Design the outlet tube of a swivelling sealant gun. Silicone leaves it at 5 ml/s while the gun travels at 400 mm/s, under at most 66 bar.

The gun turns about a vertical axis at each corner of a window. The bead must not shift when it does, so the tip has to lie on that axis, pointing 45 degrees down into the joint. The glass may lie 30 mm below the frame's face.

The tube is fixed in a stainless holder with a socket 6.1 mm across and 8 mm deep, on the axis. A retaining nut with an 18 mm hole has to pass over the finished tube. The nut's lower face is 7 mm below the socket's inner end.

In a crash the tube must give way well before the spindle above, which bears 500 N at the tip. Sixty a year, plus spares.

Flow sets the bore. A 4 mm hole has 12.6 mm², so 5 ml/s leaves at 400 mm/s, the speed of the gun, and the bead is neither stretched nor heaped. With the 6.1 mm socket that means 6 x 1 tube. Type 304 bends well and can be brazed.

To come back to the axis at 45 degrees, the tube first has to leave it. It runs 16 mm down, cranks out by 30 degrees, runs another 16 mm and turns back by 75. Both bends have a 12 mm radius, so one bending die does them. The crank stands out 11.2 mm, which makes the tube 17.2 mm wide overall, and the nut's 18 mm hole passes over it.

The tip is 58 mm down, 51 below the nut. From the socket's mouth the lever is 50 mm. With a modulus of 17 mm³ and a yield near 250 MPa, it starts to bend at about 85 N.

The model, in build123d:

```python
"""Nozzle. Its tip lies on the swivel's axis and points into the joint. In a crash it starts to bend at about 85 N; the spindle bears 500."""

import math
from build123d import *

NOZZLE_D, NOZZLE_BORE, NOZZLE_BEND, NOZZLE_LEG, NOZZLE_CRANK, NOZZLE_TILT = 6, 4, 12, 16, 30, 45  # cranked out, then back to the axis
CRANK, TILT = math.radians(NOZZLE_CRANK), math.radians(NOZZLE_TILT)
NOZZLE_THROW = 2 * NOZZLE_BEND * (1 - math.cos(CRANK)) + NOZZLE_LEG * math.sin(CRANK)
NOZZLE_END = (NOZZLE_THROW - NOZZLE_BEND * (1 - math.cos(TILT))) / math.sin(TILT)
CUT = Mode.SUBTRACT

with BuildPart() as p:
    with BuildLine() as path:
        run = Line((0, 0, 0), (0, 0, -NOZZLE_LEG))
        for turn, length in ((-NOZZLE_CRANK, NOZZLE_LEG), (NOZZLE_CRANK + NOZZLE_TILT, NOZZLE_END)):
            onward = (run % 1).rotate(Axis.Y, -turn)
            chord = (run % 1 + onward) * NOZZLE_BEND * math.tan(math.radians(abs(turn) / 2))
            arc = TangentArc(run @ 1, run @ 1 + chord, tangent=run % 1)
            run = Line(arc @ 1, arc @ 1 + onward * length)
    with BuildSketch():
        Circle(NOZZLE_D / 2)
        Circle(NOZZLE_BORE / 2, mode=CUT)
    sweep(path=path.line)

result = p.part
```
